A stabilised drone camera pitches between two side arms, and this piece joins them to the roll motor behind; 60,000 a year. From the point where roll and pitch axes cross, with y to the rear, the arms lie on faces at x ±16.4 and are held by 1.4 x 5 mm thread-forming screws at y 12, z ±3.6. The 14 mm roll motor meets the bridge at y 16.6, with two M1.6 x 3 screws at x ±5 and a hollow shaft of 3 mm bore. Flat bundles of thin wires come through slots in the arms, at y 10.6 to 12.8 and z ±1.7, and go into that shaft. The camera's round barrel and the arms' rims beside it reach 10.3 mm from the pitch axis. The camera's face is 21.4 mm wide, and its edge sweeps a radius of 12.9 mm, down and back to 130°. The whole camera side weighs about 25 g.

Weight here hangs on the roll motor, so the bridge is a hollow PC-ABS shell with 1.3 mm walls, open towards the camera. The opening does three jobs: the mould's core leaves by it, the motor's screws go in through it, and the camera's face can swing into it. A recess in the lower wall, 22.2 mm wide, lets the face's edge pass.

The shell is 32.8 mm wide where the arms lie against it, and tapers to 17 mm at the back, just more than the motor. It is 15 mm high.

Inside each end stand two blocks for the arms' screws, with 1.1 mm holes for thread-forming. These holes run sideways, so the mould needs a slide on each side. Between the blocks a notch lines up with the arm's slot and lets the wires in. They leave through a 3.4 mm hole in the back wall, in line with the motor's shaft.

The model, in CadQuery:

```python
"""Yoke bridge. Origin where the roll and pitch axes cross."""

import math
import cadquery as cq

SIDES = (1, -1)  # left, right
ACROSS = cq.Plane(origin=(0, 0, 0), xDir=(-1, 0, 0), normal=(0, 1, 0))  # sketches in (-x, z), depths in y
DRAFT = 0.6
LEAN = math.tan(math.radians(DRAFT))
PITCH_Y = -94
POD_H = 6.8
POD_BOLTS = 5
POD_WALL = 1.3
POD_BORE = 3
ROLL_SEAT = -70.6
CABLE_SLOT = (10.6, 12.8, 1.7)
YOKE_WEB = 16.4
YOKE_END = 14.4
YOKE_HALF_H = 7.5
YOKE_SCREWS = [(12, 3.6), (12, -3.6)]
FACE_W = 21.4


def pad(x, y, width, height, root, tip):
    """A pad with draft, widest at its root."""
    inset = abs(tip - root) * LEAN
    return (
        cq.Workplane(ACROSS)
        .workplane(offset=tip)
        .center(x, y)
        .rect(width - 2 * inset, height - 2 * inset)
        .workplane(offset=root - tip)
        .rect(width, height)
        .loft(ruled=True)
    )


POD_HOLES = [(POD_BOLTS, 0), (-POD_BOLTS, 0)]
BRIDGE_FRONT, BRIDGE_BACK = 10.5, ROLL_SEAT - POD_H - PITCH_Y


def bridge_body(wall=0.0):
    shoulder, back = YOKE_END - 0.3 - wall, BRIDGE_BACK - wall
    half_h = YOKE_HALF_H - wall
    return (
        cq.Workplane(ACROSS)
        .workplane(offset=BRIDGE_FRONT)
        .rect(2 * (YOKE_WEB - wall), 2 * half_h)
        .workplane(offset=shoulder - BRIDGE_FRONT)
        .rect(2 * (YOKE_WEB - wall - 0.04), 2 * (half_h - 0.05))
        .workplane(offset=back - shoulder)
        .rect(2 * (8.5 - wall / 4), 2 * (half_h - 0.3))
        .loft(ruled=True)
    )


def bridge_notches():
    """The cables' way at each side, and the recess below, through which the camera's face swings."""
    _, end, half = CABLE_SLOT
    front = cq.Workplane(ACROSS).workplane(offset=BRIDGE_FRONT)
    cables = front.rect(2 * 17, 2 * half).extrude(end - BRIDGE_FRONT)
    recess = (
        cq.Workplane(ACROSS)
        .workplane(offset=BRIDGE_FRONT)
        .center(0, (-YOKE_HALF_H - 1 - 5.5) / 2)
        .rect(FACE_W + 0.8, YOKE_HALF_H + 1 - 5.5)
        .extrude(11.9 - BRIDGE_FRONT)
    )
    return cables.union(recess)


bridge = bridge_body().cut(bridge_body(POD_WALL))

pad_start, pad_end = 11.8, YOKE_WEB - 0.9
for s in SIDES:
    for y, z in YOKE_SCREWS:
        bridge = bridge.union(
            pad(s * (pad_start + pad_end) / 2, z, pad_end - pad_start, 3.2, YOKE_END - 0.1, BRIDGE_FRONT)
        )
    screws = (
        cq.Workplane("YZ", origin=(s * 11, 0, 0))
        .pushPoints(YOKE_SCREWS)
        .circle(1.1 / 2)
        .extrude(s * 6)
    )
    bridge = bridge.cut(screws)

bridge = bridge.cut(bridge_notches())

pod_bores = (
    cq.Workplane(ACROSS)
    .workplane(offset=YOKE_END)
    .pushPoints(POD_HOLES)
    .circle(1.8 / 2)
    .moveTo(0, 0)
    .circle((POD_BORE + 0.4) / 2)
    .extrude(BRIDGE_BACK - YOKE_END)
)
bridge = bridge.cut(pod_bores)

result = bridge
```
